- Friction layer in a hand-clamped pivot that holds a push handle at any angle.
- It turns with a steel arm and is pressed against an aluminium disc 64 mm in diameter. The gap between them is 2 mm.
- An M8 tie rod runs through the centre.
- An 8 mm stop pin passes through, 22 mm from the centre, fixed to the arm. It runs in a curved slot in the disc, 8.8 mm wide, which takes away about a quarter of the ring's friction area.
- Each of the two joints must hold 13 N m: 150 N at a grip 173 mm away, shared.
- The clamp is tightened by a small hand lever. Rain and hand grease will get in.
- 1,200 a year.

Holding torque depends on friction and radius, so the ring uses nearly the whole disc: 62 mm outside, which keeps its edge 1 mm inside the disc's. The 30 mm bore removes the area near the centre, where friction does little, and clears the tie rod.

The mean friction radius is about 24 mm. With a dry friction coefficient of 0.4, to be tested, 13 N m needs 13 / (0.4 × 0.024) = 1.35 kN of clamp force, within reach of an M8 hand lever. The pressure then stays below 1 MPa. Rain and grease can bring the coefficient down to 0.15 or lower: clamped no harder, the joint would slip at 4.9 N m. To hold 13 N m it then needs at least 13 / (0.15 × 0.024) = 3.6 kN, which takes about 6 N m at the lever and puts 2.1 MPa on the ring. So the sheet must be rated for that pressure, and the joint tested wet and greasy, clamped by hand, before the rings are ordered.

It is cut flat from 2 mm rubber-based friction sheet; NBR tolerates grease. The one other feature is an 8.5 mm hole for the stop pin, with enough play that the pin never drags on the glued ring.

The model, in build123d:

```python
"""Lining."""

from build123d import *

DISC_D = 64
LINING_T = 2
DISC_SLOT_R = 22
SWING_PIN_D = 8
LINING_BORE = 30
LOW = (Align.CENTER, Align.CENTER, Align.MIN)


def holes(d, *places):
    """Through holes along z."""
    with Locations(*places):
        Hole(d / 2)


def ring(outside, inside, length, align=LOW):
    with BuildPart() as part:
        Cylinder(outside / 2, length, align=align)
        Hole(inside / 2)
    return part.part


with BuildPart() as part:
    add(ring(DISC_D - 2, LINING_BORE, LINING_T))
    holes(SWING_PIN_D + 0.5, (DISC_SLOT_R, 0))

result = part.part
```
